This is the running surface of a short ramp that a 500 kg tracked robot climbs at 16°, with wet, muddy rubber tracks 150 mm wide.

The ramp's frame is 1,120 mm wide. Its two side members are 30 mm wide. Three cross members, also 30 mm wide, are centred 15, 270 and 490 mm from the lower end. All their tops are level and the surface is welded to them.

The ramp hinges 540 mm from the lower end, on an axis 15 mm below those tops. The sill's face is 24 mm beyond the axis, and nothing may strike it as the ramp folds up. The rear end of each track passes over the surface with 1,230 N. We build 40 ramps a year.

Grip and stiffness between the bearers decide this part. It is 3 mm S235 sheet, 1,114 × 540 mm, parted and embossed on the turret press. One small tool makes all 210 ribs, so no large die is needed.

The ribs stand 2 mm high on a 50 mm grid and cross at 45° in turn, so a track finds edges whichever way it slips. They are pressed up from below, which keeps the sheet's thickness.

The widest clear gap is 225 mm. Taking only the strip under one track, clamped at both bearers, the moment is 1,230 × 225 / 8 = 34.6 N m, or 154 MPa. A hard drop could dent it there.

The upper edge is worse off, as it overhangs the last cross member by 38 mm. With the load right at the edge, the same strip takes 1,230 × 38 = 46.7 N m, or 208 MPa. That is still below the steel's 235 MPa, but leaves little for a drop, which could bend this edge down.

The sheet stops 3 mm short of each side member's outer face, which leaves a ledge for the weld. It ends 3 mm past the hinge axis, so its corner swings on an 18 mm radius and clears the sill.

The model, in build123d:

```python
"""Tread plate.

The origin is the middle of the sheet's underside, which lies on the frame. y points up the ramp:
the ramp's lower end is at y = -273, the hinge axis at y = 267.
"""

from build123d import *

RAMP_W = 1120
RAMP_L = 540
TREAD_T = 3
TREAD_PITCH = 50
Z = Vector(0, 0, 1)
UP = (Align.CENTER, Align.CENTER, Align.MIN)


def treads():
    """The ribs of the tread plate, which cross in turn: place and angle."""
    return [(((i - 10) * TREAD_PITCH, (j - 4.5) * TREAD_PITCH), 45 if (i + j) % 2 else -45) for i in range(21) for j in range(10)]


TREAD_RIB = (30, 4, 2)  # length and width of its top, height

length, width, height = TREAD_RIB
with BuildSketch() as foot:
    SlotOverall(length + 2 * height, width + 2 * height)
rib = Solid.extrude_taper(foot.face(), Z * height, 45)
with BuildPart() as tread:  # the ribs are embossed, not rolled
    Box(RAMP_W - 6, RAMP_L, TREAD_T, align=UP)
    for z, mode in ((TREAD_T, Mode.ADD), (0, Mode.SUBTRACT)):
        with Locations(*[Location((*at, z), angle) for at, angle in treads()]):
            add(rib, clean=False, mode=mode)

result = tread.part
```
